If the drive of a patient hoist breaks, this pawl stops the strap spool. Two sit opposite each other in a recess of the spool's gear, so 600 a year. It must stay in during normal lifting and fly out by itself when the spool reaches about 25 rad/s.

Radii are from the spool's axis, heights from the recess floor:
- pivot: a 9 mm journal at radius 26.5, with 5.6 mm between floor and pin head
- hub it rests against: radius 19.5
- fixed ratchet ring: ten teeth, their flat tips at radius 34 on the edges and 33.8 in the middle, notches to 38.5, from height 1.5 to 7.5
- return spring: 3.2 mm outside, 11 mm long when fitted, standing in a pocket of the hub at radius 18 and height 2.8, 19° round from the pivot on the side away from the nose, pushing outward

Take 2.9 kN static at the nose, doubled for the shock, on one pawl alone. It may sit idle for years in a closed, dry housing and must then work the first time.

One hard stop with 6 kN, after years of rest, calls for a hard, plain piece. I cut it by laser from 5 mm plate that is sold at 450 HB. It needs no heat treatment, so it stays flat, and 0.6 mm of end play keeps it free.

At rest its back lies within radius 33, 0.8 mm clear of the ratchet's teeth, and its belly follows the hub. The nose sits 65° ahead of the pivot, so when it swings out the pawl stands as a straight strut between notch and pin and isn't bent. The nose's end face is 5 mm deep. Swung out, it reaches radius 37.4, so 3.4 mm of it catches, over about 3.5 mm of thickness. The push then turns the nose further out until its point stands on the notch's floor, and only there is the pawl a strut. Its line passes 26 mm from the spool's axis, so it carries 6 kN x 37 / 26 = 8.5 kN, which is 190 MPa on the 9 x 5 mm of the journal. At the nose that is about 7 kN from the tooth and 5 kN from the floor. Neither lies flat: the end face leans 6° from the tooth and the back 7° from the floor, so edges bear first. At the 1200 MPa or so where this steel yields they need 5.8 and 4.2 mm², flats 1.7 and 1.2 mm wide, pressed in by less than 0.2 mm. So the nose holds but is marked, and after such a stop the pawls and the ratchet ring must be changed.

The journal's hole is 9.2 mm. The tail runs on behind the pivot and holds a blind bore for the spring, 3.4 mm wide and 6.5 deep, with 0.8 mm of wall on each side. The spring pushes the tail out and so holds the nose in. The trip speed has to be proved on a test spool.

The model, in build123d:

```python
"""Pawl. Lies on the gear's hub. If the strap runs away its point flies out into a notch of the ratchet ring, and it stands as a straight strut between notch and pin.
The origin is on the spool's axis, with the pivot on +x. z = 0 is the face under the pin's head, z = 5 the face toward the recess floor."""

import math
from build123d import *

SPOOL_HUB_D = 39
PAWL_T = 5
PAWL_R = 33
PAWL_PIVOT_R = 26.5
PAWL_TIP = 65
PAWL_TAIL = -28
PAWL_JOURNAL_D = 9
PAWL_SEAT = -19
PAWL_MOUTH_R = 22.5
PAWL_SEAT_R = 29
PAWL_BORE = 3.4


def polar(radius, angle):
    return radius * math.cos(math.radians(angle)), radius * math.sin(math.radians(angle))


def drilled(d, depth, at, along):
    """A blind hole with the drill's point."""
    with BuildPart() as hole:
        with BuildSketch(Plane.XZ):
            Polygon((0, 0), (d / 2, 0), (d / 2, depth), (0, depth + 0.3 * d), align=None)
        revolve(axis=Axis.Z)
    return Plane(at, z_dir=along) * hole.part


hub, mouth = SPOOL_HUB_D / 2, PAWL_MOUTH_R / math.cos(math.radians(PAWL_SEAT - PAWL_TAIL))
with BuildPart() as pawl:
    with BuildSketch():
        with BuildLine():
            ThreePointArc(polar(PAWL_R, PAWL_TAIL), polar(PAWL_R, PAWL_TAIL / 2), polar(PAWL_R, 4))
            Polyline(polar(PAWL_R, 4), polar(PAWL_R - 0.5, PAWL_TIP - 8), polar(PAWL_R, PAWL_TIP), polar(PAWL_R - 5, PAWL_TIP), polar(hub, PAWL_TIP - 25))
            ThreePointArc(polar(hub, PAWL_TIP - 25), polar(hub + 0.3, 20), polar(hub + 0.8, 0))
            Polyline(polar(hub + 0.8, 0), polar(mouth, 2 * PAWL_SEAT - PAWL_TAIL), polar(mouth, PAWL_TAIL), polar(PAWL_R, PAWL_TAIL))
        make_face()
        with Locations((PAWL_PIVOT_R, 0)):
            Circle(PAWL_JOURNAL_D / 2 + 0.1, mode=Mode.SUBTRACT)
    extrude(amount=PAWL_T)
    add(drilled(PAWL_BORE, PAWL_SEAT_R - PAWL_MOUTH_R, (*polar(PAWL_MOUTH_R, PAWL_SEAT), PAWL_T / 2), (*polar(1, PAWL_SEAT), 0)), mode=Mode.SUBTRACT)

result = pawl.part
```
